Two latches pull the lid of a waterproof case onto its gasket. This is the lever that the user's thumb works. The datum is its pivot; "in" means toward the case.

- Pivot: a 3 mm steel pin between two case ribs. They stand 44.7 mm apart at the pivot and 45.2 mm apart 26 mm below it, and the gap goes on widening downward.
- A claw hangs on a second 3 mm pin, 13 mm below and 0.5 mm out. Its cheeks, 33.6 mm apart, straddle the lever down to 18 mm below the datum.
- The claw pulls with about 120 N toward a point 12 mm in and 27 mm up. The shut lever must stay shut under this pull, and an open one must stay where it is put.
- A stop rib on the case stands 11.8 mm in, 15 mm down.
- A lock slides 2.2 mm downward on the lever. Its 6 x 2 mm tenon passes through, 25.3 to 27.3 mm below the datum at rest.
- The lock's spring (4 mm outside, 3.2 mm bore, 3.7 N) stands 0.8 mm out, its foot 40.3 mm down.
- Outdoor use; 800,000 a year.

The claw's pull passes about 3.4 mm inside the pivot, so 120 N turns the lever shut with 0.4 N·m. A heel, 3 mm wide, meets the case's rib and ends that motion.

The thumb plate reaches 50 mm below the pivot, and the thumb presses about 40 mm below it, against 13 mm for the claw's pin, so closing against the claw's pull takes at most about 120 × 13 / 40 = 39 N. Four ribs give the thumb a hold. The upper part is 33 mm wide to pass between the claw's cheeks; below them the plate widens to nearly 45 mm, just inside the case's ribs.

I mould it in PA6-GF30, parted in the middle, with a pocket from each side between the eyes to avoid a thick lump. A step drill opens both eyes to 3.1 mm, all but the last 3 mm, which stay at 2.95 mm. These grip the 3 mm pins, and that friction holds the open latch. Tight from end to end, the eyes would grip far too hard: 0.05 mm on 3 mm is a squeeze of 1.7%, which even in relaxed nylon (3,000 MPa) presses on the pin with about 30 MPa. Over 33 mm, with a friction of 0.2, the pivot would take about 2.8 N·m to turn, or 70 N more at the thumb; the open latch's weight needs only about 0.01 N·m. With 3 mm tight, each eye takes about 0.25 N·m, or 6 N at the thumb.

A slot 6.3 mm wide, formed by a side core, takes the lock's tenon, and its ends limit the slide to 2.2 mm. The spring stands on a ledge round a 2.9 mm peg.

CAD program (CadQuery, mm):

```python
"""Latch lever. Drawn shut, with its origin on the pivot. The claw's pull passes 3.4 mm inside the pivot and holds it shut. Both pins are tight in the last 3 mm of their eyes, so the open latch stays where it is put."""

import math
import cadquery as cq

DRAFT = 0.7
FLANGE_Y = 150.5
CASE_PIN = 3
LEVER_PIVOT = (-161, 98)
CLAW_PIVOT = (-0.5, -13)
LEVER_HALF = 16.5
LEVER_FACE = -7.8
TIGHT_EYE = CASE_PIN - 0.05
FREE_EYE = CASE_PIN + 0.1
EYE_LAND = 3  # the length of each eye that grips its pin
LOCK_TRAVEL = 2.2
TENON = (6, 2)
BOLT_Z = -27.3
LOCK_SPRING_Y = -0.8
LOCK_LEDGE = -40.3


def both(half):
    """A plan from its +x half."""
    return [*half, *((-p[0], *p[1:]) for p in reversed(half))]


def rect(x0, x1, y0, y1, r=0):
    return [(x0, y0, r), (x1, y0, r), (x1, y1, r), (x0, y1, r)]


def outline(plan, plane, z=0.0, grow=0.0):
    """The wire through corners (x, y) or (x, y, radius), moved outward by grow."""
    p = [cq.Vector(c[0], c[1], z) for c in plan]
    hand = math.copysign(1, sum(a.x * b.y - a.y * b.x for a, b in zip(p, p[1:] + p[:1])))
    corners = []
    for k, c in enumerate(plan):
        a, b = (p[k] - p[k - 1]).normalized(), (p[(k + 1) % len(p)] - p[k]).normalized()
        turn = math.atan2(a.cross(b).z, a.dot(b))
        out = cq.Vector(a.y + b.y, -a.x - b.x, 0).normalized() * hand
        tip, bulge = p[k] + out * (grow / math.cos(turn / 2)), math.copysign(1, turn * hand)
        r = max(c[2] + grow * bulge, 0.15) if len(c) > 2 and c[2] else 0
        leg = r * math.tan(abs(turn) / 2)
        middle = tip - out * (bulge * r * (1 / math.cos(turn / 2) - 1))
        corners.append((tip - a * leg, middle, tip + b * leg))
    edges = []
    for k, (start, middle, end) in enumerate(corners):
        following = corners[(k + 1) % len(p)][0]
        if (end - start).Length > 1e-6:
            edges.append(cq.Edge.makeThreePointArc(start, middle, end))
        if (following - end).Length > 1e-6:
            edges.append(cq.Edge.makeLine(end, following))
    return cq.Wire.assembleEdges(edges).moved(cq.Location(cq.Plane.named(plane)))


def prism(plan, plane, z0, z1, draft):
    """The plan at z0, drawn to z1; it narrows on the way by draft."""
    shrink = abs(z1 - z0) * math.tan(math.radians(draft))
    return cq.Workplane(obj=cq.Solid.makeLoft([outline(plan, plane, z0), outline(plan, plane, z1, -shrink)], True))


def symmetric(profile, half, draft=DRAFT):
    """A profile in (y, z), drawn both ways from x = 0."""
    return prism(profile, "YZ", 0, half, draft).mirror("YZ", union=True)


def lock_slot():
    """Its two ends stop the lock's tenon."""
    plan = rect(-TENON[0] / 2 - 0.15, TENON[0] / 2 + 0.15, BOLT_Z - LOCK_TRAVEL - 0.02, BOLT_Z + TENON[1] + 0.02)
    return prism(plan, "XZ", -LEVER_FACE + 0.5, 2.5, 0.55)


LEVER_EYES = [(0, 0), CLAW_PIVOT]

back = -FLANGE_Y + 1.3 - LEVER_PIVOT[0]

lever = symmetric(
    [(-4, 4.5, 4), (4.5, 4.5, 4), (5.3, -17, 3), (-3.6, -18.6, 2), (-3.2, -50, 1.4), (-6.4, -50, 1.4), (-7.8, -35), (-7.8, -20, 3), (-4, -16.5, 1)],
    23,
)
front = outline(both([(LEVER_HALF, 6), (LEVER_HALF, -22), (22.5, -26, 3), (22, -50, 9)]), "XZ")
lever = lever.intersect(cq.Workplane("XZ").newObject([front]).toPending().extrude(12, both=True))
lever = lever.union(symmetric([(4, -13), (back, -14, 1), (back, -16.6, 1), (3, -16.6)], 1.5))  # heel

pocket = prism([(-1.8, -3.6, 0.6), (2.9, -3.6, 0.6), (3.2, -9.4, 0.6), (-1.8, -9.4, 0.6)], "YZ", 17, 1.5, 1)
lever = lever.cut(pocket).cut(pocket.mirror("YZ"))

lever = lever.cut(cq.Workplane("YZ").pushPoints(LEVER_EYES).circle(TIGHT_EYE / 2).extrude(30, both=True))
lever = lever.cut(lock_slot())
# the step drill enters from +x
lever = lever.cut(
    cq.Workplane("YZ", origin=(EYE_LAND - LEVER_HALF, 0, 0))
    .pushPoints(LEVER_EYES)
    .circle(FREE_EYE / 2)
    .extrude(30 + LEVER_HALF - EYE_LAND)
)

# the seat of the lock's spring
lever = lever.union(symmetric(rect(-4, 2, LOCK_LEDGE - 2, LOCK_LEDGE, 0.4), 3))
lever = lever.union(
    cq.Workplane("XY", origin=(0, LOCK_SPRING_Y, LOCK_LEDGE - 0.5)).circle(2.9 / 2).extrude(3, taper=4)
)

# ribs for the thumb
ribs = (
    cq.Workplane("YZ")
    .pushPoints([(-7.1 + 0.28 * k, -35 - 3 * k) for k in range(4)])
    .circle(2.6 / 2)
    .extrude(9, taper=1.2)
)
lever = lever.union(ribs.mirror("YZ", union=True))

result = lever
```
